A robot's cable harness comes up through the middle of its turning waist. This part holds it above the deck.

- Datum: waist axis at deck level; x forward, y left, z up.
- Deck: two M6 threads, 8 mm deep, at (4, 79) and (4, 109).
- Cable tube in the centre: flange 118 mm across, 12 mm high with its screws.
- Harness clamp: bore on the waist axis at z = 180, 27 mm from its mounting face; two M6 screws at y = ±26. It must be closed from the front.
- Two cable clips at z = 180, y = ±76, and one for an air union at z = 55, y = 38; one M6 screw each, on the same face.
- Behind: a motor's flank at x = −61.
- Load: 100 N from the harness, any way, as the waist turns ±165°.
- Dusty hall; 300 a year.

The cables fill the centre, so the support has to stand beside them and reach across. One 6 mm S235 blank, laser-cut and folded once, does both. A foot lies on the deck from y = 68, which is 9 mm clear of the tube's flange. A 52 mm wide post rises from it, and an arm along the top carries the clamp and both outer clips. A small tab lower down takes the air union's clip.

The upright's front face lies at x = −27, which puts the clamp's bore on the waist axis. Its back is at −33, 28 mm from the motor.

At the fold, 100 N × 180 mm on 52 × 6²/6 = 312 mm³ gives 58 MPa. The thickness also allows tapped M6 holes, so nobody has to hold nuts behind the plate next to the motor. Zinc plating protects it.

CAD program (CadQuery, mm):

```python
"""Harness bracket. The origin lies on the deck at the brief's x = -20; here x runs to the rear and y to the right."""

import cadquery as cq

CLEAR = {3: 3.4, 4: 4.5, 5: 5.5, 6: 6.6, 8: 9, 10: 11, 12: 13.5, 16: 17.5, 20: 22, 24: 26}
DECK = 300
HARNESS_CLAMP_Z, BRANCH_CLIP_Y = 480, 76
UNION_Y = 23
UNION_Z = 355
WAIST_CLAMP_SPAN, WAIST_CLAMP_HIGH = 52, 54
CLIP_REACH = 15

BRACKET_AT = (4, 94)
BRACKET_SCREWS = [(BRACKET_AT[0], BRACKET_AT[1] + s * 15) for s in (-1, 1)]

SHEET_T, BEND_R = 6, 7
OUTER_BEND = SHEET_T + BEND_R
BRACKET_BEND_X = BEND_R - WAIST_CLAMP_HIGH / 2

# places on the upright flange, as (y, z)
BRACKET_CLAMP_AT = (0, HARNESS_CLAMP_Z - DECK)
CLAMP_SCREWS = [(s * WAIST_CLAMP_SPAN / 2, BRACKET_CLAMP_AT[1]) for s in (-1, 1)]
BRANCH_CLIPS = [(side * BRANCH_CLIP_Y, BRACKET_CLAMP_AT[1]) for side in (-1, 1)]  # for the cables that branch off to the left and right
UNION_CLIP = (-UNION_Y - CLIP_REACH, UNION_Z - DECK)

near, far = (s * 26 - BRACKET_AT[1] for s in (1, -1))


def harness_bracket_foot():
    """Lies on the deck, up to the start of the bend at x = 0."""
    return (
        cq.Workplane("XY", origin=(-38, far, 0))
        .box(38, near - far, SHEET_T, centered=False)
        .edges("|Z and <X")
        .fillet(8)
        .copyWorkplane(cq.Workplane("XY", origin=(0, 0, SHEET_T)))
        .pushPoints([(BRACKET_BEND_X - x, -y) for x, y in BRACKET_SCREWS])
        .hole(CLEAR[6])
    )


def harness_bracket_bend():
    return (
        cq.Workplane("YZ")
        .center((near + far) / 2, SHEET_T / 2)
        .rect(near - far, SHEET_T)
        .revolve(90, (0, OUTER_BEND - SHEET_T / 2), (-1, OUTER_BEND - SHEET_T / 2))
    )


def harness_bracket_flange():
    """Stands beside the cable tube, and holds the clamp on the axis with its screws to the front; a tab carries the rotary union."""
    top, tip, tab = BRACKET_CLAMP_AT[1] + 15, BRANCH_CLIP_Y + CLIP_REACH + 8, UNION_CLIP[1]
    # corners (y, z, radius)
    corners = [
        (far, top, 8),
        (tip, top, 8),
        (tip, top - 34, 8),
        (-24, top - 34, 15),
        (near, top - 90, 40),
        (near, tab + 11, 6),
        (4 - UNION_Y, tab + 11, 8),
        (4 - UNION_Y, tab - 11, 8),
        (near, tab - 11, 6),
    ]
    outline = [(y, z) for y, z, _ in corners] + [(near, OUTER_BEND), (far, OUTER_BEND)]
    flange = cq.Workplane("YZ", origin=(BEND_R, 0, 0)).polyline(outline).close().extrude(SHEET_T)
    for y, z, r in corners:
        middle = (BEND_R + SHEET_T / 2, y, z)
        flange = flange.edges(cq.selectors.NearestToPointSelector(middle)).fillet(r)

    # cable clamp and clips
    return (
        flange.copyWorkplane(cq.Workplane("YZ", origin=(OUTER_BEND, 0, 0)))
        .pushPoints([*CLAMP_SCREWS, *BRANCH_CLIPS, UNION_CLIP])
        .hole(6)
    )


result = harness_bracket_foot().union(harness_bracket_bend()).union(harness_bracket_flange())
```
